- One of two plates that hold a small rope drum under a guide block and tie it to a spring tube.
- Datum: the drum's axis and its middle plane; x forward.
- Drum: 11 mm wide over 30 mm flanges. A 608 bearing (22 x 7) on this side starts 6 mm from the middle plane and takes 136 N.
- Block: underside 27 above the axis. Two M4 screws come down at x 4 and 15, 9.95 from the middle plane, reaching 9 mm below it. A 3 mm plate covers the underside behind x -4.
- Tube: 32 square, bore 28. Its centreline rises forward at 34 degrees and passes 15.25 above the axis, measured square to it. The tube ends 22.5 short of the axis along that line. M4 screws pass its wall 7 from the end, 6.5 either side of the centreline.
- Both plates enter the tube, 12 apart.
- Front wall at x 21. 40 a year.

The tube's bore fixes the thickness. Two plates and a 12 mm gap must go into 28 mm, so each is faced to 7.9, which leaves 0.2 of play. That is still enough for the 7 mm bearing: its seat is bored from the drum side, 0.01 under size, and an 18 mm hole behind it leaves a 0.9 mm shoulder.

From there the outline follows the neighbours. A tongue 27.6 mm high, sloped at 34 degrees, goes 14 mm into the tube and has two M4 threads for the screws through the wall. Under the tube's end the edge steps away to leave 5 mm. The top lands on the block from x -1 forward and drops 6 mm behind that, clear of the 3 mm plate. The front stops at x 20, 1 mm off the wall.

The M4 holes in the top edge end 4.2 mm above the top of the bearing seat. It is milled from 6061, since bore, faces and edge threads must agree, and anodised.

CAD program (CadQuery, mm):

```python
"""Near drum cheek.

The origin is on the drum's axis, at half the plate's thickness; the drum's middle plane is at y = 9.95, and z points up."""

from math import cos, radians, sin, tan
import cadquery as cq

PITCH = {3: 0.5, 4: 0.7, 5: 0.8, 6: 1, 8: 1.25}
LEAD = 0.4  # lead-in of bores and shaft ends
SNUG = 0.01
PLATE = 8
CASE_DEPTH = 47
CASE_FRONT = CASE_DEPTH - PLATE
KEEPER = 3
GUIDE_Z = 233
HANGER_X = (22, 33)
SLIDER_X = -35
EYE_X = -43
EYE_Z = 29
PULL_ANGLE, PULL_LENGTH, RUN_ANGLE = 18, 114, 34
ROPE = 1.5
ROPE_OFFSET = 2.5
PULLEY_PITCH = 13
PULLEY_X = round(SLIDER_X + EYE_X - PULL_LENGTH * cos(radians(PULL_ANGLE)) + PULLEY_PITCH * sin(radians(PULL_ANGLE)), 1)
PULLEY_Z = round(EYE_Z + PULL_LENGTH * sin(radians(PULL_ANGLE)) + PULLEY_PITCH * cos(radians(PULL_ANGLE)), 1)
ALONG = cq.Vector(cos(radians(RUN_ANGLE)), 0, sin(radians(RUN_ANGLE)))
ACROSS = cq.Vector(-sin(radians(RUN_ANGLE)), 0, cos(radians(RUN_ANGLE)))
RUN_ORIGIN = cq.Vector(PULLEY_X, 0, PULLEY_Z) + ACROSS * (PULLEY_PITCH - ROPE_OFFSET)
DRUM_X = 18
DRUM_D = 24
DRUM_PITCH = (DRUM_D + ROPE) / 2
DRUM_S = (DRUM_X - RUN_ORIGIN.x + ACROSS.x * (ROPE_OFFSET + DRUM_PITCH)) / ALONG.x
DRUM_Z = round((RUN_ORIGIN + ALONG * DRUM_S - ACROSS * (ROPE_OFFSET + DRUM_PITCH)).z, 1)
TUBE, TUBE_WALL, TUBE_TO, TONGUE = 32, 2, 216, 14  # drawn tube, bore 28 +0.2
SLIDING = TUBE / 2 - TUBE_WALL - 0.2  # half the height of what goes into the tube
TONGUE_THICK = 7.9
TONGUE_S, TONGUE_N = TUBE_TO - TONGUE / 2, (-6.5, 6.5)


def run(s, n=0):
    return RUN_ORIGIN + ALONG * s + ACROSS * n


def seen_from(axis, s, n):
    point = run(s, n)
    return point.x - axis[0], point.z - axis[1]


axis, top, tip, face = (DRUM_X, DRUM_Z), GUIDE_Z - DRUM_Z, TUBE_TO - TONGUE, TONGUE_THICK / 2
low, high, crook = seen_from(axis, tip, -SLIDING), seen_from(axis, tip, SLIDING), seen_from(axis, TUBE_TO + 5, -SLIDING)
shelf, bottom, front, slope = top - KEEPER - 3, -16, CASE_FRONT - 1 - DRUM_X, tan(radians(RUN_ANGLE))
# x, z, corner radius
profile = [(*low, 1), (*crook, 4.5), (crook[0] + (crook[1] - bottom) * slope, bottom, 4), (front, bottom, 16), (front, top, 0), (-1, top, 0), (-1, shelf, 4.5),
           (high[0] + (shelf - high[1]) / slope, shelf, 4), (*high, 1)]

# the far side, with x forward and y up; it extrudes and cuts toward the near side
far = cq.Workplane("XZ", origin=(0, face, 0))

plate = far.polyline([corner[:2] for corner in profile]).close().extrude(TONGUE_THICK)
for x, z, radius in profile:
    if radius:
        plate = plate.edges(cq.selectors.NearestToPointSelector((x, 0, z))).fillet(radius)

plate = (
    plate
    .copyWorkplane(far)
    .circle((22 - SNUG) / 2)
    .cutBlind(7)  # M7, for a bearing 608
    .edges(cq.selectors.NearestToPointSelector((0, face, 0)))
    .chamfer(LEAD)
    .copyWorkplane(far)
    .circle(18 / 2)
    .cutBlind(TONGUE_THICK)
    .copyWorkplane(far)
    .pushPoints([seen_from(axis, TONGUE_S, n) for n in TONGUE_N])
    .circle(4 / 2)
    .cutBlind(TONGUE_THICK)  # M4
)

# blind M4 threads for screws that enter 9
hangers = [(x - DRUM_X, 0) for x in HANGER_X]
plate = (
    plate
    .copyWorkplane(cq.Workplane("XY", origin=(0, 0, top)))
    .pushPoints(hangers)
    .hole(4, 9 + 2 * PITCH[4])
    .copyWorkplane(cq.Workplane("XY", origin=(0, 0, top)))
    .pushPoints(hangers)
    .hole(4 - PITCH[4], 9 + 4 * PITCH[4])
)

result = plate
```
